This is the frame of a small four-wheel robot base, 4,000 a year, which carries four gear motors and users' boards on M3 spacers at varying places. From the middle of its top face (x right, y front, z up), each gearbox bears outward on it at x = ±38, with its axle at y = ±55, z = −20.5; the gearbox is 22.5 mm high and reaches 26 mm from the axle toward the middle and 11.2 mm the other way, with a 4 mm peg 11 mm and two M3 screws 20.6 mm toward the middle, the screws 8.75 mm above and below the axle, where a turning 9.5 mm coupling passes out. It bears 10 kg at rest against 25.5 N at each wheel (x = ±56.5), weighs 90 g at most, keeps inside the wheels' faces at x = ±43 and above z = −35, lets cables with small plugs down near the front, and is handled by children.

Four motor faces and a board surface can all come from one sheet, so nothing between them can work loose. I use 2 mm 5052-H32, which bends without cracking at a 2 mm inside radius and comes to about 75 g. Laser cutting and a press brake suit 4,000 a year; a progressive die would not pay.

Four tabs fold down, each 41.5 mm long to cover its gearbox and 33 mm deep. Their holes are 11 mm for the coupling, 4.5 mm for the peg and 3.4 mm for the screws. The tabs' lower corners are rounded to 4 mm, and the sheet is tumbled for children's hands.

Slots 4 mm wide let M3 spacers slide to suit a board, and a 14 mm hole near the front passes the plugs. With 10 kg on the centre line, 51 N x 56.5 mm acts on 116 mm of sheet between holes: 37 MPa. If it all stands in the middle, 51 N x 55 mm also bends the deck lengthwise, where the sheet between the front and rear tabs is only 72 mm wide: 58 MPa, the highest stress and still far below yield.

The model, in build123d:

```python
"""Deck. Origin in the middle of the top face."""

from build123d import *

LENGTH = 170
WHEEL_D = 60
WHEELBASE = LENGTH - WHEEL_D
AXLE_Z = WHEEL_D / 2
SHEET = 2
BEND_R = 2  # inside radius of the tabs' bends
DECK_L, DECK_W, DECK_TOP = 138, 80, 50.5  # DECK_W is over the tabs
DECK_CORNER = 1
TAB_FROM, TAB_TO, TAB_BOTTOM, TAB_CORNER = 26.5, 68, 17.5, 4
TAB_SHAFT_HOLE, TAB_PEG_HOLE, TAB_SCREW_HOLE = 11, 4.5, 3.4  # behind the wheels
FLAT_W = DECK_W - 2 * (BEND_R + SHEET)  # between the bends
HOLE_ROW, SLOT_ROW, INNER_SLOT_ROW, SLOT_W = 21.5, 29, 13.5, 4
DECK_HOLES = [  # x, y, diameter
    (0, 42.5, 14), (0, 26, 4), (0, 6, 4),
    (HOLE_ROW, -28.5, 4), (HOLE_ROW, -41.5, 2), (-HOLE_ROW, -41.5, 3),
    *[(side * x, y, d) for side in (1, -1) for x, y, d in
      [(HOLE_ROW, 59.5, 2), (HOLE_ROW, 41, 2), (SLOT_ROW, -12.5, 4), (HOLE_ROW, -55.5, 4), (HOLE_ROW, -60.5, 2)]],
]
DECK_SLOTS = [(side * x, y0, y1) for side in (1, -1) for x, y0, y1 in  # x, and y from end to end
              [(SLOT_ROW, 27, 61), (INNER_SLOT_ROW, 23, 61), (SLOT_ROW, -63, -29)]]
MOUNT_AT = 20.6
MOUNT_PITCH = 17.5
PEG_AT = 11
HANGING = (Align.CENTER, Align.CENTER, Align.MAX)
MOUNTS = [(-MOUNT_AT, side * MOUNT_PITCH / 2) for side in (1, -1)]
TAB_HOLES = [(0, 0, TAB_SHAFT_HOLE), (-PEG_AT, 0, TAB_PEG_HOLE), *[(x, y, TAB_SCREW_HOLE) for x, y in MOUNTS]]

depth = DECK_TOP - TAB_BOTTOM
with BuildPart() as deck:
    with BuildSketch(Plane.XZ) as channel:
        Rectangle(DECK_W, depth, align=(Align.CENTER, Align.MAX))
        fillet(channel.vertices().group_by(Axis.Y)[-1], BEND_R + SHEET)
        with Locations((0, -SHEET)):
            RectangleRounded(DECK_W - 2 * SHEET, 2 * depth, BEND_R, align=(Align.CENTER, Align.MAX), mode=Mode.SUBTRACT)
    extrude(amount=TAB_TO, both=True)
    Box(DECK_W, 2 * TAB_FROM, depth, align=HANGING, mode=Mode.SUBTRACT)
    fillet(deck.edges().filter_by(Axis.X).group_by(Axis.Z)[0], TAB_CORNER)
    with BuildSketch():
        RectangleRounded(FLAT_W, DECK_L, DECK_CORNER)
    extrude(amount=-SHEET)
    with BuildSketch():
        for x, y, d in DECK_HOLES:
            with Locations((x, y)):
                Circle(d / 2)
        for x, y0, y1 in DECK_SLOTS:
            with Locations((x, (y0 + y1) / 2)):
                SlotOverall(y1 - y0, SLOT_W, rotation=90)
    extrude(amount=-SHEET, mode=Mode.SUBTRACT)
    with BuildSketch(Plane.YZ):
        for along, up, d in TAB_HOLES:
            with Locations(*[(end * (WHEELBASE / 2 + along), AXLE_Z - DECK_TOP + up) for end in (1, -1)]):
                Circle(d / 2)
    extrude(amount=DECK_W, both=True, mode=Mode.SUBTRACT)

result = deck.part
```
